Please design the rear end wall of a small transport cart's shell. The shell is 450 mm wide and 95 high; its side walls stop 19 mm short of your outer face, and you close the corners. Positions are x from the middle and h above the lower edge, seen from outside.

- Obstacle sensors look out at x ±184, h 75.5; each holder takes M3 screws 17 mm to either side.
- Panel buttons for a 16.2 mm hole: ±152, h 47.5.
- Guide sensor case, M3: ±48, h 7.5 and 38.5.
- Hole plugs, 10 mm at ±155 and 6 mm at ±140, h 10.5.
- A radio aerial, 46 mm across, at x 103, h 53, sits in a metal pocket 66 mm square behind the wall.
- The deck lies on top; its M4 screws are at x ±120, 12 mm in from the face.

Indoor use, with knocks from table legs. 300 a year.

This wall has to close the shell, carry the rear controls and let radio through. I make it from 1.5 mm DC01, laser cut and folded, since every opening then comes in one cut and 300 a year pays for no press tool.

Both sides fold back 19 mm to meet the side walls, so the upright welds lie on flat sheet and not on the visible corners. The top folds back 19 mm as well; it carries the deck and takes clinch nuts in two 5.4 mm holes. Small ears close the corners.

Steel in front of the aerial would shade it, so there is a 60 mm square window. The 66 mm pocket overlaps it by 3 mm all round, which leaves a land to weld.

The sensors look through upright windows of 15 x 23 mm, and their screws pass 3.4 mm holes. Holes for buttons and plugs are 0.2 mm over size, to leave room for the powder coat.

The model, in FreeCAD:

```python
"""Rear panel."""

import FreeCAD as App
import Part
from FreeCAD import Vector

WIDTH = 450
WALL = 95
SHEET = 1.5  # every bend has an inside radius of one thickness
FLANGE = 19  # top flanges, and the depth of the end panels
CORNER_GAP = 0.2  # between flanges that are welded at a corner
COAT = 0.2  # cut-outs for bought parts are so much wider, for the powder
BATTEN_X = 140
CLEAR = {3: 3.4, 4: 4.5, 5: 5.5, 6: 6.6}
CLINCH_HOLE = {3: 4.2, 4: 5.4, 5: 6.4, 6: 8.7}
EYE_X, EYE_H = 184, 75.5  # obstacle sensors
EYE_WINDOW = (15, 23)
EYE_SCREWS = 34
BUTTON_X, BUTTON_H = 152, 47.5
BUTTON_HOLE = 16.2 + COAT  # 16 mm panel buttons
BLANK_H = 10.5  # blanked holes for an optional touch bar
LARGE_BLANK_X, LARGE_BLANK = 155, 10
SMALL_BLANK_X, SMALL_BLANK = 140, 6
CASE_SCREW_X, CASE_SCREW_H = 48, (7.5, 38.5)
AERIAL_AT = (103, 53)
POCKET_WINDOW = 60
SCREW_INSET = 12
BESIDE_BATTEN = 20
SIDES = (-1, 1)
EYE_HOLES = [(s * EYE_X + k * EYE_SCREWS / 2, EYE_H) for s in SIDES for k in SIDES]
CASE_HOLES = [(s * CASE_SCREW_X, h) for s in SIDES for h in CASE_SCREW_H]
END_SCREWS = [(s * (BATTEN_X - BESIDE_BATTEN), SCREW_INSET) for s in SIDES]


def rounded_block(wide, y, high, edge_height, radius):
    """Block from y to the rim of the flanges. The edges of its face at y that
    have their middle at edge_height are rounded."""
    block = Part.makeBox(wide, FLANGE - y, high, Vector(-wide / 2, y, 0))
    edges = [e for e in block.Edges
             if abs(e.CenterOfMass.y - y) < 1e-4 and abs(e.CenterOfMass.z - edge_height) < 1e-4]
    return block.makeFillet(radius, edges)


def holes(diameter, places):
    """Cutters through the face, at places (x, z)."""
    return [Part.makeCylinder(diameter / 2, SHEET, Vector(x, 0, z), Vector(0, 1, 0)) for x, z in places]


def slot(x, z, wide, high):
    """Cutter for an upright slot through the face, by its overall sizes."""
    r = wide / 2
    h = high / 2 - r
    a, b = Vector(x - r, 0, z - h), Vector(x - r, 0, z + h)
    c, d = Vector(x + r, 0, z + h), Vector(x + r, 0, z - h)
    outline = Part.Wire([
        Part.LineSegment(a, b).toShape(),
        Part.Arc(b, Vector(x, 0, z + high / 2), c).toShape(),
        Part.LineSegment(c, d).toShape(),
        Part.Arc(d, Vector(x, 0, z - high / 2), a).toShape(),
    ])
    return Part.Face(outline).extrude(Vector(0, SHEET, 0))


def end_panel():
    """What both end panels share. The face is y = 0, the lower edge z = 0."""
    bend = 2 * SHEET

    # face with the side flanges
    high = WALL - bend
    channel = rounded_block(WIDTH, 0, high, high / 2, bend).cut(
        rounded_block(WIDTH - 2 * SHEET, SHEET, high, high / 2, SHEET))

    # face with the top flange
    wide = WIDTH - 2 * (bend + 1)
    top = rounded_block(wide, 0, WALL, WALL, bend).cut(
        rounded_block(wide, SHEET, WALL - SHEET, WALL - SHEET, SHEET))

    # ears that close the corners
    ear_y = bend + 1
    ears = [Part.makeBox(WIDTH - 2 * SHEET, FLANGE - ear_y, SHEET,
                         Vector(-WIDTH / 2 + SHEET, ear_y, WALL - SHEET))]
    for s in SIDES:
        ears.append(Part.makeBox(SHEET, FLANGE - ear_y, bend,
                                 Vector(s * (WIDTH - SHEET) / 2 - SHEET / 2, ear_y,
                                        WALL - SHEET - CORNER_GAP - bend)))
    panel = channel.multiFuse([top] + ears).removeSplitter()

    cutters = [slot(s * EYE_X, EYE_H, *EYE_WINDOW) for s in SIDES]
    cutters += holes(CLEAR[3], EYE_HOLES + CASE_HOLES)
    cutters += holes(LARGE_BLANK + COAT, [(s * LARGE_BLANK_X, BLANK_H) for s in SIDES])
    cutters += holes(SMALL_BLANK + COAT, [(s * SMALL_BLANK_X, BLANK_H) for s in SIDES])
    cutters += holes(BUTTON_HOLE, [(s * BUTTON_X, BUTTON_H) for s in SIDES])
    cutters += [Part.makeCylinder(CLINCH_HOLE[4] / 2, SHEET, Vector(x, y, WALL - SHEET))
                for x, y in END_SCREWS]
    return panel.cut(cutters)


pocket = Part.makeBox(POCKET_WINDOW, SHEET, POCKET_WINDOW,
                      Vector(AERIAL_AT[0] - POCKET_WINDOW / 2, 0, AERIAL_AT[1] - POCKET_WINDOW / 2))
pocket = pocket.makeFillet(4, [e for e in pocket.Edges if abs(e.Length - SHEET) < 1e-4])

result = end_panel().cut(pocket).removeSplitter()
Part.show(result)
```
